In the leg of an 80 kg indoor walking robot, the hip's yaw drive must be joined to the two upright thigh plates; we need 200 a year. With Z up the drive's axis, X forward and Z 0 where both neighbours end, the drive below has a 77 mm pilot, 2 high, four M5 threads on a 90 mm circle at 45°, a 5 mm dowel at X −45 and a 70 mm flange turning in the middle, while the plates end in prongs (X ±48 to ±66, Y ±21 to ±31) with M5 threads at (±59.5, ±26) and 3 mm dowels at (51, 26) and (−51, −26). The joint passes 360 N·m about Y and 220 about X, the hip's link sweeps over it from Z 9, and two thigh covers hang from it by M3 inserts at (±60, ±9).

Both neighbours end at one level, so a flat plate can join them. I mill it from 7075-T6, 8 mm thick, which leaves 1 mm under the sweeping link. For the same reason every screw head is sunk; the M5 heads still stand 0.5 mm proud.

The outline is a 51 mm radius round the drive, drawn out into two ears that cover the prongs, 132 mm overall. The drive's counterbores reach 49.6 mm from the axis, but at 45°, where the outline already runs out to the ears, so 6 mm of rim is left outside them, and 1.9 mm of wall between them and the bore. The 77 mm bore takes the pilot and clears the turning flange by 3.5 mm all round.

About Y, the prong screws share 360 / 0.119 = 3.0 kN, or 1.5 kN each. About X it is 220 / 0.052 = 4.2 kN, or 2.1 kN each. An M5 screw of class 12.9 bears over 13 kN. The cover screws pass down through four smaller counterbored holes, with 4 mm of metal under their heads.

The model, in CadQuery:

```python
"""Thigh head. Z 0 is the hip's centre here, 107 above the level where both neighbours end."""

import math
import cadquery as cq

HIP_YAW_Z = -98  # output face of the hip yaw drive, at the seam round the thigh


class Drive:
    """One size of joint module. Its output face lies on z = 0 and its body below."""

    def __init__(self, plate, screw, mount, nose):
        self.plate = plate  # thickness of the link that it is screwed to
        self.screw = screw  # thread of the mounting and output screws
        self.mount = mount  # circle and number of the mounting screws
        self.nose = nose  # pilot of the housing

    @property
    def seat(self):
        return -self.plate - 1

    @property
    def ring(self):
        """Radius of the link round the mounting screws."""
        return math.ceil((self.mount[0] + COUNTERBORE[self.screw]) / 2 + 1.2)


D100 = Drive(plate=8, screw=5, mount=(90, 4), nose=77)
BREAK = 0.4  # lead-in chamfers
CLEARANCE = {3: 3.4, 5: 5.5}
COUNTERBORE = {3: 6.2, 5: 9.2}
LENGTH = {3: 8}  # the usual screw of each thread
GRIP = {5: 3.5}  # metal under its head
INSERT_LENGTH = 4
DOWEL_PLAY = 0.03


def polar(radius, angle, centre=(0, 0)):
    return centre[0] + radius * math.cos(math.radians(angle)), centre[1] + radius * math.sin(math.radians(angle))


THIGH_PLATE = (21, 31)
THIGH_TOP = HIP_YAW_Z + D100.seat
PRONG = (48, 66)
PRONG_SCREWS = [(way * 59.5, side * sum(THIGH_PLATE) / 2) for way in (1, -1) for side in (1, -1)]
PRONG_DOWELS = [(side * 51, side * sum(THIGH_PLATE) / 2) for side in (1, -1)]
THIGH_LUGS = [(way * 60, y) for way in (1, -1) for y in (-9, 9)]

corner = (PRONG[1] - 6, THIGH_PLATE[1] - 4)
left = (-corner[0], corner[1])
# direction in which the flanks between the corners and the ring face
flank = math.degrees(math.atan2(corner[1], corner[0]) + math.acos((D100.ring - 6) / math.hypot(*corner)))

head = (
    cq.Workplane("XY", origin=(0, 0, HIP_YAW_Z - 1))
    .moveTo(PRONG[1], 0)
    .lineTo(PRONG[1], corner[1])
    .threePointArc(polar(6, flank / 2, corner), polar(6, flank, corner))
    .lineTo(*polar(D100.ring, flank))
    .threePointArc((0, D100.ring), polar(D100.ring, 180 - flank))
    .lineTo(*polar(6, 180 - flank, left))
    .threePointArc(polar(6, 180 - flank / 2, left), (-PRONG[1], corner[1]))
    .lineTo(-PRONG[1], 0)
    .mirrorX()
    .extrude(-D100.plate)
)

# pilot bore, with a lead-in at its mouth
head = (
    head.pushPoints([(0, 0)])
    .hole(D100.nose)
    .faces("<Z")
    .edges(cq.selectors.NearestToPointSelector((0, 0, THIGH_TOP)))
    .chamfer(BREAK)
)

head = (
    head.polarArray(D100.mount[0] / 2, 45, 360, D100.mount[1])
    .cboreHole(CLEARANCE[D100.screw], COUNTERBORE[D100.screw], D100.plate - GRIP[D100.screw])
    .pushPoints([(-D100.mount[0] / 2, 0)])  # clocks the drive and gives its joint a zero
    .hole(D100.screw + DOWEL_PLAY)
    .pushPoints(PRONG_SCREWS)
    .cboreHole(CLEARANCE[5], COUNTERBORE[5], D100.plate - GRIP[5])
    .pushPoints(PRONG_DOWELS)
    .hole(3 + DOWEL_PLAY)
    .pushPoints(THIGH_LUGS)
    .cboreHole(CLEARANCE[3], COUNTERBORE[3], D100.plate + INSERT_LENGTH - LENGTH[3])
)

result = head
```
